A slewing robot's turret turns on this piece, which stands on the base; 150 are needed a year. Heights count from the base's top face, which has an opening of Ø590, round it a recess of Ø600, 14 mm deep, and 36 M12 threads on a 646 circle. The base is hollow and open below, so that screws can be driven from there. The slewing bearing's inner ring (bore 500, 24 M16 threads on 554) sits at +62, and the slewing reducer's fixed output (Ø380, 18 M16 threads on 320) at −12; both also bolt to the turret above, so their heights must agree. The reducer's case turns: Ø430, with a Ø485 flange from +80 up. A fixed Ø100 cable tube stands on the axis. From below, a hose with an M10x1 union brings grease to a hole in the reducer's output, on the 320 circle at 150° (from forward, anticlockwise from above), and an M6 screw holds the clip of a Ø70 cable bundle, 240 mm behind the axis. The loads are 31 kN m of tilt at rest, 9.8 kN m of twist, and 160 kN sideways when an end stop is hit.

Three seats at different heights on one axis, with shocks, suggest a round casting in ductile iron, milled from both sides. A floor 30 mm thick carries the reducer and grips the cable tube. Round it stands a rim of Ø476 inside, which clears the turning case by 23 mm and ends 12 mm under its flange.

The ring's seat is cut at +61. A shim, 1 mm nominal, is picked at assembly, so that ring and reducer sit down together. Pilots for both are ground, because they share one axis.

A 16 mm flange takes the 36 screws, of class 12.9. The spigot in the base has 0.4 mm play, so friction must bear the stop's blow: 36 × 70 kN × 0.12 = 300 kN, against 160. Tilt adds only 4 × 31 kN m / (36 × 0.646 m) = 5 kN to the worst screw.

The part in build123d (millimetres):

```python
"""Pedestal. z points up, and z = 0 lies 160 below the base's top face, from which the brief counts."""

import math
from collections import namedtuple
from functools import cache
from build123d import *

FORE, AFT, FAR, NEAR, UP, DOWN = (Vector(v) for v in ((1, 0, 0), (-1, 0, 0), (0, 1, 0), (0, -1, 0), (0, 0, 1), (0, 0, -1)))
ORIGIN = Vector(0, 0, 0)


def plane(point, way):
    """The plane through a point that looks along way."""
    way = Vector(way)
    return Plane(Vector(point), FAR if abs(way.Y) < 1e-6 and abs(way.X) > 1e-6 else FORE - way * way.X, way)


def at(point, way=UP, turn=0):
    """The place of a round piece: its z axis along way, turned about it."""
    return plane(point, way).location * Rot(0, 0, turn)


def polar(radius, angle):
    return radius * math.cos(math.radians(angle)), radius * math.sin(math.radians(angle))


def spaced(count, start=0):
    return [start + 360 * k / count for k in range(count)]


def ring(centre, way, circle, angles):
    return [plane(centre, way).from_local_coords((*polar(circle / 2, a), 0)) for a in angles]


def moved(points, way, distance):
    return [Vector(p) + Vector(way) * distance for p in points]


def sleeve(inside, outside, start, end):
    return [(inside / 2, start), (outside / 2, start), (outside / 2, end), (inside / 2, end)]


Cut = namedtuple("Cut", "kind way points d depth inner through pitch ground")


def feature(kind):
    """A machined feature. points: its mouths; way: out of the metal; inner: the opening in a face or floor; ground: to size, in line with the others on its axis."""
    def cut(way, points, d, depth=0, inner=0, through=False, pitch=None, ground=False):
        points = points if isinstance(points, list) else [points]
        return Cut(kind, Vector(way), [Vector(p) for p in points], d, depth, inner, through, pitch, ground)
    return cut


facing, seat, bore, spigot, drilled, tapped, reamed, sunk, clamp, head = map(feature, ("face", "seat", "bore", "spigot", "drill", "tap", "ream", "sunk", "clamp", "head"))
CLEAR = {3: 3.4, 4: 4.5, 5: 5.5, 6: 6.6, 8: 9, 10: 11, 12: 13.5, 16: 17.5, 20: 22}
SUNK_HEAD = 2.24  # ISO 10642 head, in diameters
LEAD_IN = 0.8
CLAMP_D = 9  # clamping holes
TAPER_PLUG_THREAD = 11
CLOSE_PLAY = 0.06  # in the ground pilots of the slewing ring


def clamping(way, points, depth, sunk_d=0):
    """Clamping holes; in a face that is milled, the screws' heads are sunk."""
    return [clamp(way, points, CLAMP_D, depth, through=True), *([head(way, points, sunk_d, 6)] if sunk_d else [])]


def nipple_holes(way, points, depth, thread=8, d=5):
    """M10x1 for the union of a grease hose, and the grease way behind it."""
    return [tapped(way, points, 10, thread, pitch=1), drilled(way, points, d, depth, through=True)]


Reducer = namedtuple("Reducer", "out body flange pilot tail nose flange_from flange_to case_end length centre case_bolts out_bolts vents head_seat o_rings ratio rated peak kg")
S_REDUCER = Reducer(380, 430, 485, 410, 380, 8, 92, 124, 135, 135, 172, (12, 456, spaced(24, 6)), (16, 320, spaced(18)), (12, 320, [150]), None, (260, 355), 33.14, 3900, 9800, 135)


def clip_leg(bundle):
    """From the middle of a P-clip to its screw; the legs are long enough for washer and key to pass the loop."""
    return bundle / 2 + 12


BASE_TOP = 160
PEDESTAL_PILOT = 600
PEDESTAL_PLAY = 0.4
PEDESTAL_BOLTS = ring(UP * BASE_TOP, UP, 646, spaced(36, 5))
PEDESTAL_FLOOR = 118
S_OUTPUT = 148
PEDESTAL_FLANGE = 176
RING_SEAT = 222
RING_BORE = 500
RING_SHIM = 1
RING_INNER_BOLTS = ring(UP * S_OUTPUT, UP, 554, spaced(24))
TUBE_D = 100
TUBE_BORE = 90
PEDESTAL_PROFILE = [(0, PEDESTAL_FLOOR), (256, PEDESTAL_FLOOR), (258, S_OUTPUT), ((PEDESTAL_PILOT - PEDESTAL_PLAY) / 2, S_OUTPUT), ((PEDESTAL_PILOT - PEDESTAL_PLAY) / 2, BASE_TOP), (345, BASE_TOP),
                    (345, PEDESTAL_FLANGE), (302, PEDESTAL_FLANGE), (300, RING_SEAT - RING_SHIM), ((RING_BORE - CLOSE_PLAY) / 2, RING_SEAT - RING_SHIM), ((RING_BORE - CLOSE_PLAY) / 2, RING_SEAT + 6), (240, RING_SEAT + 6),
                    (238, S_OUTPUT + 4, 8), (0, S_OUTPUT + 4)]
S_OUT_BOLTS = ring(UP * PEDESTAL_FLOOR, UP, *S_REDUCER.out_bolts[1:])
S_VENT = ring(UP * PEDESTAL_FLOOR, UP, *S_REDUCER.vents[1:])[0]
PEDESTAL_PLUGS = ring(UP * (S_OUTPUT + 4), UP, 420, spaced(4, 45))  # the clamping holes are plugged, for grease stands over them
TRUNK_D, TRUNK_CLIP = 70, Vector(-240, 0, PEDESTAL_FLOOR)
PEDESTAL_CUTS = [
    *clamping(DOWN, moved(PEDESTAL_PLUGS, DOWN, S_OUTPUT + 4 - PEDESTAL_FLOOR), 34, 20), tapped(UP, PEDESTAL_PLUGS, 10, TAPER_PLUG_THREAD, pitch=1),
    tapped(DOWN, TRUNK_CLIP + FAR * clip_leg(TRUNK_D), 6, 15),
    facing(DOWN, UP * PEDESTAL_FLOOR, 516), facing(DOWN, UP * S_OUTPUT, 604, inner=516),
    spigot(DOWN, UP * S_OUTPUT, PEDESTAL_PILOT - PEDESTAL_PLAY, BASE_TOP - S_OUTPUT, inner=692),
    facing(UP, UP * PEDESTAL_FLANGE, 692, inner=604), spigot(UP, UP * (RING_SEAT + 6), RING_BORE - CLOSE_PLAY, 6 + RING_SHIM, inner=602, ground=True),
    seat(UP, UP * (S_OUTPUT + 4), S_REDUCER.out, 4, inner=TUBE_BORE, ground=True), seat(UP, UP * S_OUTPUT, TUBE_D, S_OUTPUT - PEDESTAL_FLOOR, through=True, ground=True),
    drilled(UP, moved(PEDESTAL_BOLTS, UP, PEDESTAL_FLANGE - BASE_TOP), CLEAR[12], PEDESTAL_FLANGE - BASE_TOP, through=True),
    drilled(DOWN, RING_INNER_BOLTS, CLEAR[16], RING_SEAT - RING_SHIM - S_OUTPUT, through=True),
    drilled(DOWN, S_OUT_BOLTS, CLEAR[16], S_OUTPUT - PEDESTAL_FLOOR, through=True), *nipple_holes(DOWN, S_VENT, S_OUTPUT - PEDESTAL_FLOOR, 10)]


def rounded(points, on=Plane.XY, radius=0):
    """A closed outline through (x, y) or (x, y, corner radius); a negative radius gives a chamfer."""
    corners = [Vector(p[0], p[1]) for p in points]
    runs = []
    for k, corner in enumerate(corners):
        r = points[k][2] if len(points[k]) > 2 else radius
        back, ahead = corners[k - 1] - corner, corners[(k + 1) % len(corners)] - corner
        half = math.radians(back.get_angle(ahead)) / 2
        setback = min(abs(r) / math.tan(half), 0.48 * back.length, 0.48 * ahead.length)
        back, ahead = back.normalized(), ahead.normalized()
        crown = (back + ahead).normalized() * (setback * (1 - math.sin(half)) / math.cos(half)) if r else ORIGIN
        runs.append((corner + back * setback, corner + crown, corner + ahead * setback, r))
    with BuildSketch(on) as outline:
        with BuildLine():
            for k, (start, crown, end, r) in enumerate(runs):
                Line(runs[k - 1][2], start)
                if r > 0:
                    ThreePointArc(start, crown, end)
                elif r:
                    Line(start, end)
        make_face()
    return outline.sketch


def turned(profile, centre=ORIGIN, way=UP):
    """A profile of (radius, height) turned about an axis."""
    axis = plane(centre, way)
    with BuildPart() as body:
        revolve(rounded(profile, Plane(axis.origin, axis.x_dir, -axis.y_dir)), Axis(axis.origin, axis.z_dir))
    return body.part


def cutter(cut):
    """The room that a machined feature leaves, its mouth on z = 0."""
    r, bottom = cut.d / 2, -cut.depth - (0.5 if cut.through else 0)
    if cut.kind == "seat":
        mouth = [(r, -LEAD_IN), (r + LEAD_IN, 0), (r + LEAD_IN, 1)]
    elif cut.kind == "sunk":
        rim, r = SUNK_HEAD * r, CLEAR[cut.d] / 2
        mouth = [(r, r - rim), (rim, 0), (rim, 1)]
    elif cut.kind == "spigot":
        return turned([(r - LEAD_IN - 1, 1), (r, -LEAD_IN), (r, 1)])
    elif cut.kind == "groove":
        return turned(sleeve(cut.d, cut.inner + 2, bottom, 0))
    elif cut.kind == "head":  # ends in the drill's point
        return turned([(0, bottom - 0.6 * r), (r, bottom), (r, 1), (0, 1)])
    else:
        mouth = [(r, 1)]
    return turned([(0, bottom), (r, bottom), *mouth, (0, 1)])


def machine(cuts):
    """Takes the bores and holes out of the piece that is being built."""
    tools = [(cutter(cut), cut) for cut in cuts if cut.kind != "face"]
    add([at(p, cut.way) * tool for tool, cut in tools for p in cut.points], mode=Mode.SUBTRACT)


@cache
def pedestal_casting():
    return turned(PEDESTAL_PROFILE)


blank = pedestal_casting()
cuts = PEDESTAL_CUTS

with BuildPart() as piece:
    add(blank)
    machine(cuts)

result = piece.part
```
